Plates slide when a serving robot brakes, and drinks tip over. Each of its three trays needs a loose, washable lining that grips crockery and keeps a spilled 0.3 litre drink on the tray while the robot stands; that makes 6,000 a year. It lies in a recess 2 mm deep, whose floor is a superellipse of 461 x 391 mm with exponent 3.2, it must cover four screw heads there, and a 330 mm round serving tray has to stand flat on it.

Silicone grips glazed plates, stands hot dishes and goes through a dishwasher. The lining is 2 mm thick to come flush with the tray, and at 459 x 389 mm it has 1 mm of play all round, so it drops in and lifts out by hand.

A flat sheet would let the drink run off, so there is a rim. Inside it remain 451 x 381 mm, an area of about 0.154 m². A rim 2.5 mm high therefore holds 0.38 litres brimful, which covers the spill with a quarter in hand while the tray is level. It stays low enough to slide a plate over. The 381 mm also leave the round tray flat on the floor.

The rim is 2 mm wide on top and wider at its foot, so it stands up by itself and leaves the mould easily. Because of the rim the mat can't be cut from sheet. It is compression moulded, whose simple tool suits a flat piece of this size.

The part in build123d (millimetres):

```python
"""Tray mat."""

import math
from bisect import bisect
from itertools import accumulate
from build123d import *

TRAY_HALF = (243, 208)
TRAY_FULLNESS = 3.2
MAT_T = 2
MAT_INSET, MAT_RIM = 13.5, (3, 2.5)


def eased(rows, places, at):
    """The row at a place, on curves that pass through the given rows and never overshoot them."""
    k = min(max(bisect(places, at) - 1, 0), len(rows) - 2)
    rate = lambda i: [(b - a) / (places[i + 1] - places[i]) for a, b in zip(rows[i], rows[i + 1])]
    slope = lambda i: [2 * p * q / (p + q) if p * q > 0 else 0 for p, q in zip(rate(max(i - 1, 0)), rate(min(i, len(rows) - 2)))]
    h = places[k + 1] - places[k]
    t = (at - places[k]) / h
    return [a + (b - a) * t * t * (3 - 2 * t) + h * t * (1 - t) * (p * (1 - t) - q * t) for a, b, p, q in zip(rows[k], rows[k + 1], slope(k), slope(k + 1))]


def even(rows, count):
    """So many rows at even steps: a loft through uneven sections bulges."""
    places = [0, *accumulate(math.dist(a, b) for a, b in zip(rows, rows[1:]))]
    return [eased(rows, places, places[-1] * k / (count - 1)) for k in range(count)]


def arch(half, reach, fullness, count=12, lean=0.0):
    """Points at even steps along half a superellipse from (half, 0) over (0, reach) to (-half, 0); its ends lean in by that many degrees."""
    fine = []
    for k in range(201):
        across, out = math.cos(k * math.pi / 400) * (k < 200), math.sin(k * math.pi / 400)
        ray = (across**fullness + out**fullness) ** (-1 / fullness)
        fine.append(((half - math.tan(math.radians(lean)) * reach * out * ray) * across * ray, reach * out * ray))
    quarter = even(fine, count + 1)
    return [*map(tuple, quarter), *((-x, y) for x, y in quarter[-2::-1])]


def spline(points, ends=None):
    return Edge.make_spline([Vector(p) for p in points], ends, parameters=list(range(len(points))), scale=False)


def closed(edges):
    """The edges and the straight lines that lead from each to the next."""
    gaps = [(a @ 1, b @ 0) for a, b in zip(edges, [*edges[1:], edges[0]])]
    return Wire([e for edge, (p, q) in zip(edges, gaps) for e in ([edge, Edge.make_line(p, q)] if (p - q).length > 1e-4 else [edge])])


def oval(half, fullness, inset=0.0, z=0.0, straight=0.0, centre=(0, 0)):
    """A superellipse at height z, drawn in by inset; straight is half the length of its straight sides."""
    points = arch(half[0] - inset, half[1] - straight - inset, fullness)
    step = math.dist(*points[:2])
    return closed([spline([(centre[0] + s * x, centre[1] + s * (y + straight), z) for x, y in points], [Vector(0, s * step), Vector(0, -s * step)]) for s in (1, -1)])


def dish(outline, *runs):
    """A profile of (inset, z) led round an outline, flat inside its first and last point. A run is one point, or a list that is blended."""
    runs = [run if isinstance(run, list) else [run] for run in runs]
    wires = {point: outline(*point) for run in runs for point in run}
    faces = [Face(wires[runs[0][0]]), Face(wires[runs[-1][-1]])]
    for run in runs:
        if len(run) > 1:
            faces += Shell.make_loft([wires[point] for point in run]).faces()
    for a, b in ((first[-1], second[0]) for first, second in zip(runs, runs[1:])):
        if a[1] == b[1] and a != b:
            faces.append(Face(wires[min(a, b)], [wires[max(a, b)]]))
        elif a != b:
            faces += Shell.make_loft([wires[a], wires[b]], ruled=True).faces()
    return Solid(Shell(faces))


def tray_outline(inset, z):
    return oval(TRAY_HALF, TRAY_FULLNESS, inset, z)


wide, high = MAT_RIM
with BuildPart() as mat:
    add(dish(tray_outline, (MAT_INSET, 0), (MAT_INSET + 0.5, MAT_T + high), (MAT_INSET + wide - 0.5, MAT_T + high), (MAT_INSET + wide + 1, MAT_T)))

result = mat.part
```
